Three parts of an RF matching box meet at one node: the input line, a vacuum capacitor and a coil. Design the conductor that joins them. Quantity is 400 a year.

Look at the capacitor's end face with its axis as datum, x right, z up. The face has four M5 threads on a 34 mm square, and an 18 mm nose in the middle that sticks out. The coil's end is pressed flat, 18.3 mm wide, with an M5 bolt at (−43.5,10); it lies in the plane of the capacitor's face. The line is an 8 mm rod that comes squarely from the front and ends just short of this plane, at (−107.5,10), with an M4 thread in its end.

At 13.56 MHz the line brings 7.7 A, but up to 60 A flows between coil and capacitor. The current keeps to a skin of 18 micrometres. Cooling is by moving air.

The contacts face one another across one plane, so the strap is flat: 1.52 mm ETP copper, laser cut, without a bend. Its edges are tumbled round. It is silver plated, because the current runs in the surface.

Each arm is as wide as its current asks. Between coil and capacitor it is 20 mm, which also covers the coil's 18.3 mm flat end. The 18.5 mm from the coil's bolt to the pad has about 0.4 milliohm, or 60² × 0.0004 = 1.4 W. On to the line 12 mm is enough: 64 mm of it has about 2.3 milliohm, and 7.7² × 0.0023 = 0.14 W. It leaves 2 mm around the rod's end.

The pad on the capacitor is 50 mm square, with 8 mm of copper around the centre of each screw hole.  A 20 mm hole clears the nose by 1 mm all round. The bolt holes are 5.5 mm for M5 and 4.5 mm for M4.

The model, in FreeCAD:

```python
"""Input strap, drawn flat about the capacitor's axis: x is right, and y is up (z in the brief).
Its z = 0 lies on the capacitor's face, and z grows towards the front.
INPUT_X, LOAD_X, LINE_Z, AXIS_Z and COIL_IN are measured from the box's lower left corner."""

import FreeCAD as App
import Part
from FreeCAD import Vector

CLEAR = {2.5: 2.9, 3: 3.4, 4: 4.5, 5: 5.5, 6: 6.6}
INPUT_X = 160
LINE_Z = 155
LINE_D = 8
LOAD_X = 267.5
AXIS_Z = 145
CAP_HOLES = 34
CAP_NOSE = 18
STRAP_T = 1.52
STRAP_W = 20
PAD = 50
COIL_IN = (224, LINE_Z)


def hole(x, y, radius):
    return Part.makeCylinder(radius, STRAP_T + 2, Vector(x, y, -1))


def capacitor_pad():
    pad = Part.makeBox(PAD, PAD, STRAP_T, Vector(-PAD / 2, -PAD / 2, 0))
    corners = [e for e in pad.Edges if e.BoundBox.ZLength > STRAP_T / 2]
    return pad.makeFillet((PAD - CAP_HOLES) / 2, corners)


def capacitor_holes():
    holes = [hole(0, 0, CAP_NOSE / 2 + 1)]
    for x in (-CAP_HOLES / 2, CAP_HOLES / 2):
        for y in (-CAP_HOLES / 2, CAP_HOLES / 2):
            holes.append(hole(x, y, CLEAR[5] / 2))
    return holes


def strap_arm(start, end, width=STRAP_W):
    start, end = Vector(*start, 0), Vector(*end, 0)
    along = (end - start).normalize() * (width / 2)
    side = Vector(-along.y, along.x, 0)
    outline = Part.Wire([
        Part.LineSegment(start - side, end - side).toShape(),
        Part.Arc(end - side, end + along, end + side).toShape(),
        Part.LineSegment(end + side, start + side).toShape(),
        Part.Arc(start + side, start - along, start - side).toShape(),
    ])
    return Part.Face(outline).extrude(Vector(0, 0, STRAP_T))


line, coil = (INPUT_X - LOAD_X, LINE_Z - AXIS_Z), (COIL_IN[0] - LOAD_X, LINE_Z - AXIS_Z)
part = capacitor_pad().multiFuse([
    strap_arm((0, coil[1]), coil),
    strap_arm(coil, line, LINE_D + 4),
]).removeSplitter()

holes = capacitor_holes()
for point, screw in (line, 4), (coil, 5):
    holes.append(hole(point[0], point[1], CLEAR[screw] / 2))

result = part.cut(holes).removeSplitter()
Part.show(result)
```
